Two discs, 18 mm apart face to face, form the sprocket that drives a small robot's track, and this is the one away from the motor. Measured from the sprocket's axis, it meets three M3 standoffs at 13 mm radius, at 0°, 120° and 240°, and the flat end of a hub tapped M4; its 17 teeth match the inner disc's, with one at 0°, and enter 3.2 mm wide windows in the track, where they push on round acetal bars 4 mm across at 9.26 mm pitch. A jammed track puts 15 N on this disc; it runs dry and indoors, and 4,000 are needed a year.

Seventeen teeth at 9.26 mm pitch give a pitch radius of 9.26 / (2 sin 10.6°) = 25.2 mm. The teeth reach 27.3 mm, just past the outside of the 4 mm bars, so a bar cannot ride over a tip easily. The tooth roots are rounded to 2.1 mm for bars of 2 mm radius, the flanks lean 25°, and each bar has 0.6 mm of play either way, so links enter and leave freely.

The disc is 1.5 mm stainless 304, laser cut and then tumbled to take the edge off teeth that rub on plastic. In a 3.2 mm window it has 0.85 mm on each side. The flank touches the round bar only along a line, 34° off the track's pull (its lean of 25° and the 9° from tooth to bar). The jam load there is 15 / cos 34° = 18 N, or 12 N per mm of disc. With 3,200 MPa for acetal's stiffness in such a contact, the pressure peaks at √(12 × 3,200 / (π × 2)) = 78 MPa. Acetal that yields at 65 MPa gives way in a line contact at about 1.7 × 65 = 110 MPa, so it stands the jam.

The centre hole is 4.3 mm for the hub's end screw. Torque arrives through the three standoffs. A 2 mm hole beside the tooth at 0° shows how to line up the discs, and three openings lie between the standoff holes.

CAD program (CadQuery, mm):

```python
"""Outer sprocket disc."""

from math import cos, degrees, pi, radians, sin, sqrt, tan
import cadquery as cq

M3_CLEAR = 3.4
LINK_PITCH = 9.26
KNUCKLE_R = 2
TEETH = 17
DISC_T = 1.5
PITCH_R = LINK_PITCH / (2 * sin(pi / TEETH))
TIP_R, TOOTH_FLANK, TOOTH_PLAY = 27.3, 25, 0.6  # the flank's pressure angle, and a knuckle's play each way
STANDOFF_R = 13


def polar(r, angle, about=(0, 0)):
    return about[0] + r * cos(radians(angle)), about[1] + r * sin(radians(angle))


STANDOFFS = [polar(STANDOFF_R, 120 * k) for k in range(3)]

step, seat = 360 / TEETH, KNUCKLE_R + 0.1
driving = step / 2 - degrees(TOOTH_PLAY / PITCH_R)  # where a knuckle bears on the tooth
root, blend, foot = (polar(seat, angle, polar(PITCH_R, driving)) for angle in (180 + driving, 220, 270 - TOOTH_FLANK))
tip = TIP_R, foot[1] - (TIP_R - foot[0]) * tan(radians(TOOTH_FLANK))


def on(point, side, tooth):
    x, y, turn = point[0], side * point[1], radians(tooth * step)
    return x * cos(turn) - y * sin(turn), x * sin(turn) + y * cos(turn)


outline = cq.Workplane("XY").moveTo(*on(root, -1, 0))
for k in range(TEETH):
    if k:
        outline = outline.lineTo(*on(root, -1, k))
    outline = (
        outline.threePointArc(on(blend, -1, k), on(foot, -1, k))
        .lineTo(*on(tip, -1, k))
        .lineTo(*on(tip, 1, k))
        .lineTo(*on(foot, 1, k))
        .threePointArc(on(blend, 1, k), on(root, 1, k))
    )
disc = outline.close().extrude(-DISC_T)

half_chord = sqrt(19.5**2 - 9.5**2)
opening = (
    cq.Workplane("XY")
    .moveTo(-9.5, half_chord)
    .threePointArc((-19.5, 0), (-9.5, -half_chord))
    .close()
    .extrude(-DISC_T)
    .edges("|Z")
    .fillet(2)
)
for k in range(3):
    disc = disc.cut(opening.rotate((0, 0, 0), (0, 0, 1), 120 * k))

result = (
    disc.faces(">Z")
    .workplane(origin=(0, 0, 0))
    .pushPoints([(19.5, 0)])
    .hole(2)
    .pushPoints(STANDOFFS)
    .hole(M3_CLEAR)
    .pushPoints([(0, 0)])
    .hole(4.3)
)
```
